The rear length of a motor shaft has to carry half the rotor, run in the rear bearing and turn an encoder. We make 3,000 a year. It starts at station 180, measured rearward from the motor's mounting face, where the front length meets it for good. That piece is C45 and offers a 23.96 mm tenon 12 mm long, with a 5 mm bevel from 42 mm diameter.

Further back come:
- the rotor core, 46 mm bore, ending at 270, which grips by shrinkage alone;
- a balance ring, 45.96 mm bore, from 270 to 278;
- a ball bearing, 30 mm bore, from 307.2 to 323.2;
- the encoder coupling's hub, 15.03 mm bore, from 327 to 339, with an M4 set screw at 333.

All of these slide on from the rear. The bearing sees about 0.5 kN across and 120 N forward, at 2,000 rpm. The seats must run true with those of the front length.

Everything arrives from the rear, so each diameter is smaller than the one before it: 46.05 mm for core and ring, a 38 mm neck, 30.01 mm for the bearing and 15 mm for the coupling. The neck leaves a 4 mm shoulder for the inner ring. The core's seat ends in a slim lead-in that guides the hot core and ring.

The front end has a 24 mm socket, 13 mm deep. The 12 mm tenon cannot bottom in it, so the faces at the weld close first. A 5 mm bevel completes the weld's V, and a 42 mm waist keeps the bead below the core's bore.

I turn it from C45 like its partner and preheat it for welding. The seats are ground only afterwards, between the whole shaft's centres, which removes the weld's distortion. Two reliefs give the wheel its run-out. A flat 1 mm deep, from station 330 to the end, takes the set screw, so its burr cannot jam the hub.

CAD program (CadQuery, mm):

```python
"""Tail shaft."""

import math
import cadquery as cq

LEAD = 0.5  # lead-in chamfer of bores, spigots and shaft ends
FAR = 130  # a radius beyond every turned piece
STACK_AT = 59
PLATE_T, SHEET_T, SHEETS = 4, 0.5, 414
CORE_AT, CORE_L = STACK_AT + PLATE_T, SHEETS * SHEET_T
REAR_BEARING = (30, 62, 16)  # 6206, which floats
SEAT_FIT = 0.01
REAR_AT = CORE_AT + CORE_L + PLATE_T
REAR_SEAT_END = 52
WAVE = (52.3, 61.6, 0.7, 2.8)  # wave washer: bore, outside, strip, height; pressed from a free height of 5.5, it gives 120 N
REAR_BEARING_AT = REAR_AT + REAR_SEAT_END - WAVE[3] - REAR_BEARING[2]
YOKE_BORE = 46
SHRINK = 0.05
RING_T = 8
REAR_NECK_D = 38
RELIEF_W, RELIEF_DEPTH = 2, 0.3  # run-out for the grinding wheel
CENTRE_D = 7  # mouth of the 60 degree centre holes
WELD_AT, WELD_BEVEL = 180, 5  # the lathe takes 300, so the through shaft is welded from two lengths, then ground as one between centres
WAIST_D, WAIST_L = 42, 60  # keeps the bead clear of the core
TENON_D = 24
TENON_L = 12
STUB_D, STUB_AT, STUB_L, STUB_FLAT = 15, 327, 11, 1


def tan(degrees):
    return math.tan(math.radians(degrees))


def half_section(points):
    """The (r, z) outline of a round piece."""
    return cq.Workplane("XZ").polyline(points).close()


SEAT_R = (YOKE_BORE + SHRINK) / 2
REAR_JOURNAL_R = (REAR_BEARING[0] + SEAT_FIT) / 2
REAR_RING_AT = CORE_AT + CORE_L
SEAT_END_AT = REAR_RING_AT + RING_T + 3
WAIST_TO = WELD_AT + WAIST_L / 2
WELD_ROOT_R = WAIST_D / 2 - WELD_BEVEL
SOCKET_END_AT = WELD_AT + TENON_L + 1
STUB_END_AT, FLAT_AT = STUB_AT + STUB_L, STUB_AT + RELIEF_W + 1
CENTRE_DEPTH = CENTRE_D / 2 / tan(30)
TAIL_SOCKET = [(TENON_D / 2 + LEAD, WELD_AT), (TENON_D / 2, WELD_AT + LEAD), (TENON_D / 2, SOCKET_END_AT)]
TAIL_FRONT = [(WELD_ROOT_R, WELD_AT), (WAIST_D / 2, WELD_AT + WELD_BEVEL), (WAIST_D / 2, WAIST_TO), (SEAT_R, WAIST_TO + WELD_BEVEL)]
TAIL_BACK = [(STUB_D / 2 - LEAD, STUB_END_AT), (STUB_D / 2, STUB_END_AT - LEAD), (STUB_D / 2, STUB_AT), (REAR_JOURNAL_R - 2 * LEAD, STUB_AT), (REAR_JOURNAL_R, STUB_AT - 2 * LEAD),
             (REAR_JOURNAL_R, REAR_BEARING_AT), (REAR_NECK_D / 2, REAR_BEARING_AT), (REAR_NECK_D / 2, SEAT_END_AT), (SEAT_R - LEAD, SEAT_END_AT), (SEAT_R, SEAT_END_AT - 4 * LEAD)]
TAIL_GROOVES = [(STUB_D - 2 * RELIEF_DEPTH, STUB_AT, RELIEF_W), (REAR_BEARING[0] - 2 * RELIEF_DEPTH, REAR_BEARING_AT, RELIEF_W)]


def centre_hole(station, way):
    """From the axis to the mouth, in an end face."""
    return [(0, station + way * CENTRE_DEPTH), (CENTRE_D / 2, station)]


def shaft(outline, grooves):
    """A turned length with its grooves (diameter, station, width)."""
    part = half_section(outline).revolve(360, (0, 0, 0), (0, 1, 0))
    for diameter, station, width in grooves:
        groove = half_section([(diameter / 2, station), (FAR, station), (FAR, station + width), (diameter / 2, station + width)])
        part = part.cut(groove.revolve(360, (0, 0, 0), (0, 1, 0)))
    return part


turned = shaft([(0, SOCKET_END_AT), *TAIL_SOCKET[::-1], *TAIL_FRONT, *TAIL_BACK[::-1], *centre_hole(STUB_END_AT, -1)[::-1]], TAIL_GROOVES)
# flat for the coupling's set screw
flat = cq.Workplane("XY", origin=(0, STUB_D / 2 - STUB_FLAT, FLAT_AT)).box(STUB_D, STUB_D, STUB_L, centered=(True, False, False))

result = turned.cut(flat)
```
